An industrial arm has belt drives and cable loops behind openings in its links. This cover closes such an opening; four identical ones fit each arm, 600 a year.

Datum: the joint's axis at the milled seam, x along the link, z outward.
- The seam's outline is the tangents round circles of R67 at (0, 0) and R58 at (−141, ±24).
- The housing has M4 threads at (60, 0), (2, ±60), (−147, ±74) and (−191, 0).
- Turning screw heads, 8.5 mm across, reach z = 19.5 at x = 0 and anywhere from x = −144 to −153.5.
- A 1.5 mm foam gasket on the seam must be squeezed to 1 mm.
- Stay below z = 30.
- Expect knocks, dust, splashes, 0 to 45 °C and frequent removal.

600 a year of one shape repays a mould, and ABS stands knocks and takes paint. The outline is symmetrical about x, so the same cover fits either side of a link.

The wall is 3 mm. The top is crowned, with radii of 260 mm across and 1500 along, and peaks at z = 26. Over the outermost screw head the inside is still at about z = 20.2, which leaves 0.7 mm. The side walls have 4° of draft to leave the mould.

At each screw a pad 7 mm across and 1 mm high lands on the housing, so the pad and not the fitter sets the gasket's squeeze. The heads sit in wells with their seats at z = 6. At 0.4 N m an M4 pulls about 500 N, or 22 MPa under its head, which ABS bears; the screws shouldn't be tightened further. Two shallow scallops run along the long edges.

CAD program (CadQuery, mm):

```python
"""Long cover."""

import math
import cadquery as cq

DRAFT = 1.5
GASKET_GAP = 1
CLEAR = {3: 3.4, 4: 4.5, 5: 5.5, 6: 6.6, 8: 9, 10: 11}
CAP_HEAD = {3: (5.5, 2.5), 4: (7, 3), 5: (8.5, 4), 6: (10, 5), 8: (13, 6)}  # ISO 4762: across, key


def mirrored(points):
    return [(x, s * y) for x, y in points for s in ((1, -1) if y else (1,))]


def grown(rounds, by):
    return [(x, y, r + by) for x, y, r in rounds]


class LONG_COVER:
    rounds = [(0, 0, 67), (-141, 24, 58), (-141, -24, 58)]
    screws = mirrored([(60, 0), (2, 60), (-147, 74), (-191, 0)])
    high, across, along, middle, edge, wall = 26, 260, 1500, -66, 8, 3
    scallop, scallop_deep = (-63, 88, 57), 2
    screw, boss, head_seat = 4, 5.5, 6


COVER_DRAFT, SCALLOP_SLOPE, BOSS_ROOT = 4, 25, 0.8


def outline(rounds, grow=0, z=0):
    """The wire that straight tangents make round these corner circles, at height z."""
    rounds = grown(rounds, grow)
    normals = [math.atan2(b[1] - a[1], b[0] - a[0]) - math.acos((a[2] - b[2]) / math.dist(a[:2], b[:2])) for a, b in zip(rounds, rounds[1:] + rounds[:1])]
    on = lambda c, angle: (c[0] + c[2] * math.cos(angle), c[1] + c[2] * math.sin(angle))
    path = cq.Workplane("XY", origin=(0, 0, z)).moveTo(*on(rounds[0], normals[-1]))
    for k, c in enumerate(rounds):
        turn = (normals[k] - normals[k - 1]) % math.tau
        path = path.threePointArc(on(c, normals[k - 1] + turn / 2), on(c, normals[k]))
        path = path.lineTo(*on(rounds[(k + 1) % len(rounds)], normals[k]))
    return path.close().val()


def discs(across, points, z0, z1):
    """Round posts at these points, from z0 to z1."""
    return cq.Workplane("XY", origin=(0, 0, z0)).pushPoints(points).circle(across / 2).extrude(z1 - z0)


def lean(height, angle=DRAFT):
    return height * math.tan(math.radians(angle))


def crown(cover, inset=0):
    """A side cover's outer body, or with inset the room under it. z = 0 is the seam."""
    start = -1 if inset else GASKET_GAP
    radius, drop = cover.across - inset, cover.high - cover.across
    swing = cover.high - cover.along
    half, shoulder = radius * math.cos(math.radians(60)), drop + radius * math.sin(math.radians(60))
    arch = (
        cq.Workplane("YZ", origin=(cover.middle, 0, 0))
        .moveTo(half, shoulder)
        .threePointArc((0, drop + radius), (-half, shoulder))
        .lineTo(-half, -60)
        .lineTo(half, -60)
        .close()
        .revolve(16, (0, swing), (1, swing))
        .rotate((cover.middle, 0, swing), (cover.middle, 1, swing), -8)
    )
    walls = cq.Solid.makeLoft(
        [outline(cover.rounds, -inset - lean(z - GASKET_GAP, COVER_DRAFT), z) for z in (start, cover.high + 1)], True)
    return arch.intersect(cq.Workplane(obj=walls)).faces(">Z").edges().fillet(cover.edge - inset)


def scallops(cover, deeper=0):
    """Two shallow dishes, laid on the slopes of the crown."""
    x, y, radius = cover.scallop
    height = lambda at: cover.high - cover.across + math.sqrt(cover.across**2 - at**2)
    inner, outer = y - radius, cover.rounds[0][2] + 8
    slope = (height(inner) - height(outer)) / (outer - inner)
    floor = height(inner) - slope * radius - cover.scallop_deep - deeper
    radius += deeper * math.tan(math.radians(SCALLOP_SLOPE / 2))
    dish = cq.Workplane(obj=cq.Solid.makeCone(radius, radius + 8 / math.tan(math.radians(SCALLOP_SLOPE)), 8))
    return [
        dish.rotate((0, 0, 0), (0, 0, 1), 90 * s)
        .rotate((0, 0, 0), (1, 0, 0), -s * math.degrees(math.atan(slope)))
        .translate((x, s * y, floor))
        for s in (1, -1)
    ]


def dished(cover, inset=0):
    """The crown with its scallops. Where they run out over the side wall, the corner is rounded: one wall outside, half a wall inside."""
    body = crown(cover, inset)
    for scallop in scallops(cover, inset):
        body = body.cut(scallop)
    floors = body.faces("%PLANE").sort(lambda f: f.Center().z)[-2:]
    return floors.edges("not %CIRCLE").fillet(cover.wall - inset / 2)


def core_pins(cover, across, z0, z1):
    """A drafted pin at each screw, that is so wide at z0."""
    pin = cq.Solid.makeCone(across / 2, across / 2 + lean(z1 - z0), z1 - z0)
    return cq.Workplane("XY", origin=(0, 0, z0)).pushPoints(cover.screws).eachpoint(lambda loc: pin.moved(loc))


def cover_outside(cover):
    return (
        dished(cover)
        .union(discs(CLEAR[cover.screw] + 2.5, cover.screws, 0, GASKET_GAP))  # pads that set the gasket's squeeze
        .cut(core_pins(cover, CAP_HEAD[cover.screw][0] + 0.6, cover.head_seat, cover.high))
    )


def cover_room(cover):
    across, z0 = 2 * cover.boss + 1.5, -2

    def on_boss(p):
        radius = across / 2 + lean(p.z - z0)
        return any(abs(math.dist((p.x, p.y), screw) - radius) < 0.01 for screw in cover.screws)

    def boss_root(edge):
        """Whether a boss meets the room's roof or wall in this edge."""
        return (edge.geomType() != "LINE" and edge.positionAt(0.5).z > 0
                and all(on_boss(edge.positionAt(t)) for t in (0.3, 0.7)))

    return (
        dished(cover, cover.wall)
        .cut(core_pins(cover, across, z0, cover.high))
        .edges()
        .filter(boss_root)
        .fillet(BOSS_ROOT)
        .union(discs(CLEAR[cover.screw], cover.screws, -1, cover.head_seat))
    )


result = cover_outside(LONG_COVER).cut(cover_room(LONG_COVER))
```
